Function: carry one of the two ball slides of a 20 kg control drawer, in a welded hanger that may come out a few millimetres wrong in height.

From the slide's centre:
- The slide's fixed track is 400 long and 53 high, with M5 threads 110 to each side on its centre line. Its screws come from your side and have heads 9.5 across.
- Two hanger legs, 5 thick, flank the part. Their facing edges are 150 to each side.
- The hanger's base plate is 46 below. Keep a gap for dirt to fall out.

The drawer travels 300, and somebody may lean on it when it is open: reckon with 0.9 kN down at the front screw. Sideways error is shimmed elsewhere; height is yours to solve. 200 a year.

Welding will move the hanger, so the adjustment belongs in the screw holes. They are two round ones of 5.5, drilled only once the hanger is welded, at the height that the drawer needs. The model shows them at mid-height, where they come if the hanger is true.

The rail is a 300 x 60 strip of 5 mm S235. It fills the space between the legs exactly and matches their thickness, so the track or its shims meet one flat face. At 60 high it backs the whole 53 track, even with the holes 3.5 high or low, and it ends 16 above the base plate for dirt to drop through.

I have it sawn from 60 x 5 flat bar, as the blank has no holes. Then it is welded to the legs at both ends, on the face away from the track: the track runs 50 past each joint, and a bead on its side would hold it off. Upright slots of 5.5 x 11 would spare the drilling on the hanger, but a slot cannot hold the 0.9 kN itself, so the screws' grip would have to, and it falls short. A common M5 screw of class 4.8 clamps with about 3 kN, which at a friction of 0.15 holds 0.45 kN, half the load; class 8.8, with about 6 kN, just reaches 0.9 kN and has nothing to spare. If the grip slipped, the track would drop by up to 6 mm. In a round hole it drops by 0.5 at most, and the front screw then carries the 0.9 kN in shear, at 63 MPa. From the rail the load goes into a weld 60 high.

The model, in CadQuery:

```python
"""Slide rail."""

import cadquery as cq

CABINET_W = 400
SLIDE_SCREW_Y = (-110, 110)
HANGER_W = 50
HANGER_T = 5
RAIL_H = 60
M5_HOLE = 5.5
RAIL_L = CABINET_W - 2 * HANGER_W

result = (
    cq.Workplane("XY")
    .box(RAIL_L, RAIL_H, HANGER_T)
    .faces(">Z")
    .workplane(origin=(0, 0, 0))
    .pushPoints([(y, 0) for y in SLIDE_SCREW_Y])  # drilled once the hanger is welded, at the height that the drawer needs
    .hole(M5_HOLE)
)
```
